At each rear corner of the cabin's upper ring a slanting brace arrives from below, mostly outside the ring. We need a piece there that catches it and ties the corner together. Two a year, one for each side, used turned over.

Datum: the ring's corner point at the level of its underside, x pointing outward. The ring's two outer faces pass 30 mm outside that point. One swings back 15° from square to x, the other 18.8°. The corner between them is a welded mitre.

The brace is a 45 mm aluminium tube at 42° to the floor, cut level. It ends at the ring's underside on the 15° side, centred 85 mm along from the corner and 12 mm outside the ring's face. It brings up to 2.5 kN. A rib runs round the ring's outer face, with its underside at +10 mm. Ring, rib and brace are welded aluminium, indoors.

The tube's level cut is an oval that reaches 38 mm outside the ring's face and runs from about 54 to 116 mm along it. The landing must cover that and still reach round the corner.

A flat angle of 5052-H32 does both. It is laser-cut from 10 mm plate, which fills the height from the ring's underside to the rib. Each arm is 42 mm wide. It is 160 mm long against the ring and 140 mm at its outer edge, so the end tapers off.

The arms lie at 15° and 18.8°, to fit the two faces. At the inner corner the plate stays about 5 mm clear of the ring, so it sits over the mitre's weld.

The brace's upward share is 1.7 kN at 12 mm from the ring: 20 N m. Over a 160 mm weld line in 10 mm plate that is under 10 MPa. Because the piece is flat, the same cut serves both sides.

CAD program (CadQuery, mm):

```python
"""Crown rear gusset."""

"""Wraps a rear corner of the upper ring, over a brace on its -y side; "turn" is the slant of the bar on its +y side."""

import math
import cadquery as cq


def polar(angle, radius, across=0):
    a = math.radians(angle)
    return (radius * math.cos(a) - across * math.sin(a), radius * math.sin(a) + across * math.cos(a))


EDGE_BREAK = 0.3  # cut, sawn and machined edges are dressed by hand, before bending, welding and coating
PLATE = 10
CROWN_R = 1990
CROWN_REAR = 1920
RING_PROUD = 30
GUSSET_L, GUSSET_W = 160, 42

corner_x, corner_y = polar(150, CROWN_R)
turn = 30 - math.degrees(math.atan2(CROWN_REAR + corner_x, corner_y))


def arm(side, angle):
    return [
        polar(side * angle, RING_PROUD + out, side * along)
        for out, along in ((GUSSET_W, 0), (GUSSET_W, GUSSET_L - 20), (0, GUSSET_L), (0, 0))
    ]


result = (
    cq.Workplane("XY")
    .polyline([*arm(1, turn), (RING_PROUD + 6, 0), *reversed(arm(-1, 15))])
    .close()
    .extrude(PLATE)
    .faces("|Z")
    .edges()
    .chamfer(EDGE_BREAK)
)
```
